When the 4 mm wire rope of an overhead tool balancer runs fully in, a rubber buffer on the rope stops against the housing floor; this part passes the push of the swaged rope sleeve below into the buffer, without forcing the rubber into the floor's rope slot. Centred on the rope's axis are the sleeve's flat upper end, 12.5 × 8.5 mm, and the buffer's flat lower face, 25 mm across with a 4.5 mm hole, while the slot, running to one side, is about 14 mm wide, its farther long edge 8 mm from the axis. Set for 15 kg, unloaded, the spring presses the stack together with 5.8 N m / 37 mm = 157 N; the part goes over the rope's bare end before swaging and then rides loose, where hands pass it at tool changes, indoors in dust and oil mist, 8,000 a year.

The sleeve is narrower than the slot, so pressing directly on the buffer it would push the rubber's middle into the opening. A plain disc 20 mm across reaches 10 mm from the rope's axis, 2 mm past the slot's farther long edge, so it squeezes rubber against floor on both sides. Its flat upper face also spreads the load: 157 N over π/4 × (20² − 4.5²) = 298 mm² is 0.5 MPa on the rubber.

The 4.5 mm bore slides over the 4 mm rope with 0.25 mm a side, yet the sleeve can't enter it. The disc is 7 mm long.

Every surface is round or flat, so it is turned from bar, with no die to pay for at 8,000 a year. Aluminium 6061-T6 carries this small load easily and needs no coating against rust indoors. The lower outer edge, which hands can touch, has a 1 mm chamfer. Tumbling takes off the burrs.

CAD program (build123d, mm):

```python
"""Rope collar."""

from build123d import *

ROPE_COLLAR = (20, 7)
ROPE_HOLE = 4.5


def outline(*corners):
    """A polygon; a third number rounds that corner."""
    with BuildSketch() as sketch:
        Polygon(*[c[:2] for c in corners], align=None)
        for x, y, radius in (c for c in corners if len(c) == 3):
            fillet(sketch.vertices().sort_by_distance((x, y, 0))[0], radius)
    return sketch.sketch


def turned(*profile, axis=Axis.Y):
    """A solid of revolution from (radius, place along the axis)."""
    with BuildPart() as part:
        with BuildSketch(Plane.XY if axis == Axis.Y else Plane.XZ):
            add(outline(*profile))
        revolve(axis=axis)
    return part.part


def ring(bore, outside, length):
    return turned((bore / 2, 0), (outside / 2, 0), (outside / 2, length), (bore / 2, length), axis=Axis.Z)


with BuildPart() as collar:
    add(ring(ROPE_HOLE, *ROPE_COLLAR))
    chamfer(collar.edges().group_by(Axis.Z)[0].sort_by(SortBy.RADIUS)[-1], 1)

result = collar.part
```
